Design the vessel in which a jeweller melts 2 kg of gold at about 1,100 °C, then lifts it straight up with tongs and pours it into a mould. It hangs in a ceramic flange with a 59 mm bore that opens to 63 mm at the seat, above a chamber of 65 mm bore; measured from that seat, a sensor well ends 137 mm below, and the closed lid leaves a space 90 mm across and 26 mm high above. Molten gold takes up 116 cm³ for this charge, solid scrap packs more loosely, and 3,000 are needed a year for new furnaces, with spares on top.

Gold does not wet graphite, and graphite stands the heat and turns easily, so the vessel is turned from isostatic graphite bar. Only the pouring lip is milled.

- A 44 mm bore, 140 mm deep, holds 213 cm³. The melt fills 54% of it, which leaves room for scrap and for a safe lift.
- The 55 mm body has a 5.5 mm wall and 2 mm of clearance in the flange. It ends 133 mm below the seat, 4 mm above the sensor well, so the collar carries the load.
- The collar is 72 mm across and bears on the flat outside the 63 mm opening. At 22 mm high it stays 4 mm below the lid's inside.
- A groove 7 mm wide and 6 mm deep takes the tongs. The 8 mm shoulder above it bears the 23 N, so the lift does not depend on grip.
- The lip is a round channel 4 mm deep in the rim.

The model, in CadQuery:

```python
"""Crucible."""

import cadquery as cq

CRUCIBLE_D, CRUCIBLE_H, CRUCIBLE_BORE, CRUCIBLE_DEPTH = 55, 155, 44, 140  # 213 cm3
RIM_D, RIM_H, GRIP_D, GRIP_W, GRIP_UP = 72, 22, 60, 7, 7  # collar, and its groove for the tongs
SPOUT_D, SPOUT_DEPTH, CRUCIBLE_EDGE = 12, 4, 1

rim = cq.Workplane("XY").circle(RIM_D / 2).extrude(RIM_H)
groove = (
    cq.Workplane("XY")
    .workplane(offset=GRIP_UP)
    .circle(RIM_D / 2)
    .circle(GRIP_D / 2)
    .extrude(GRIP_W)
)
bore = (
    cq.Workplane("XY")
    .workplane(offset=RIM_H)
    .circle(CRUCIBLE_BORE / 2)
    .extrude(-CRUCIBLE_DEPTH)
)
spout = (
    cq.Workplane("YZ", origin=(0, 0, RIM_H - SPOUT_DEPTH + SPOUT_D / 2))
    .circle(SPOUT_D / 2)
    .extrude(-RIM_D)
)

crucible = (
    cq.Workplane("XY")
    .circle(CRUCIBLE_D / 2)
    .extrude(-(CRUCIBLE_H - RIM_H))
    .union(rim)
    .faces("<Z or >Z")
    .edges()
    .chamfer(CRUCIBLE_EDGE)
    .cut(groove)
    .cut(bore)
    .cut(spout)
)

result = crucible
```
